Each shelf of an open living-room unit rests between four 50 mm round posts, whose centres form a rectangle 750 mm long and 300 mm deep. It lies on two crossbars, 15 mm wide, that join the posts front to back. The lowest and top shelves also lie on two steel rails, which run from bar to bar 110 mm either side of the long centreline, level with the tops of the bars; the two middle shelves have only the bars. Weld beads up to 4 mm high stand round the bars where they meet the posts. M6 screws come up through the bars, 90 mm either side of the long centreline, and reach 10 mm above them. The shelf carries 15 kg for years and should sag no more than 3.75 mm; people also lean on its end with 250 N. It may be 1,250 mm long and 21 mm thick at most, needs 220 mm of depth between the posts, and must have no sharp corners. Output is 12,000 a year.

The shelf is 18 mm birch plywood with its face grain along the shelf, routed and lacquered; its cut edges are filled before they are lacquered. It is 1,100 × 300 mm with half-round ends. Overhanging the bars keeps the span at 750 mm, and on the two middle shelves, which have no rails, the overhangs reduce the sag. In 18 mm MDF, whose edges need less work, it would still be about 1.6 mm when new, and creep might bring it to about 5.2 mm over the years, which misses the limit; a 22 mm sheet would meet it but is thicker than allowed. The plywood's stiffness is about 9,000 N/mm² against 2,700 for MDF, and creep adds about 0.8 of the first sag, so it sags 1.6 × 2,700 / 9,000 × 1.8 = 0.9 mm in all.

Notches of 26 mm radius clear the posts by 1 mm and leave 248 mm of board between them. Their corners are rounded to 2 mm and the top and bottom edges to 1.5 mm, so the lacquer stays on.

Underneath, four holes 8.5 mm wide and 13 mm deep take threaded inserts for the M6 screws, with 5 mm of board left above. Pockets 5 mm deep reach 8 mm in from each post and clear the weld beads. All of these are cut from the underside in one set-up.

The model, in FreeCAD:

```python
"""Shelf. Underside at z = 0."""

import FreeCAD as App
import Part
from FreeCAD import Vector

SPAN, DEPTH = 750, 300  # between post centres
POST_D = 50
POST_R = POST_D / 2
SHELF_L = 1100
SHELF_T = 18  # birch plywood, face grain along x
NOTCH_R, NOTCH_ROUND, EDGE_ROUND = POST_R + 1, 2, 1.5
RELIEF_R, RELIEF_Y, RELIEF_DEPTH = 16, DEPTH / 2 - 17, 5  # under each notch, clears a 4 mm weld bead
PILOT_D = 8.5
PILOT_DEPTH = 13
SCREW_Y = 90


def four_cylinders(radius, height, y):
    return [
        Part.makeCylinder(radius, height, Vector(sx * SPAN / 2, sy * y, 0))
        for sx in (-1, 1)
        for sy in (-1, 1)
    ]


def is_upright(edge):
    return abs(edge.Vertexes[0].Z - edge.Vertexes[-1].Z) > SHELF_T / 2


notches = four_cylinders(NOTCH_R, SHELF_T, DEPTH / 2)
pilots = four_cylinders(PILOT_D / 2, PILOT_DEPTH, SCREW_Y)
reliefs = four_cylinders(RELIEF_R, RELIEF_DEPTH, RELIEF_Y)

x, y = (SHELF_L - DEPTH) / 2, DEPTH / 2
outline = Part.Wire([
    Part.LineSegment(Vector(-x, -y, 0), Vector(x, -y, 0)).toShape(),
    Part.Arc(Vector(x, -y, 0), Vector(SHELF_L / 2, 0, 0), Vector(x, y, 0)).toShape(),
    Part.LineSegment(Vector(x, y, 0), Vector(-x, y, 0)).toShape(),
    Part.Arc(Vector(-x, y, 0), Vector(-SHELF_L / 2, 0, 0), Vector(-x, -y, 0)).toShape(),
])

shelf = Part.Face(outline).extrude(Vector(0, 0, SHELF_T))
shelf = shelf.cut(notches).Solids[0]
shelf = shelf.makeFillet(NOTCH_ROUND, [e for e in shelf.Edges if is_upright(e)])
shelf = shelf.makeFillet(EDGE_ROUND, [e for e in shelf.Edges if not is_upright(e)])
shelf = shelf.cut(pilots).cut(reliefs)

result = shelf
Part.show(result)
```
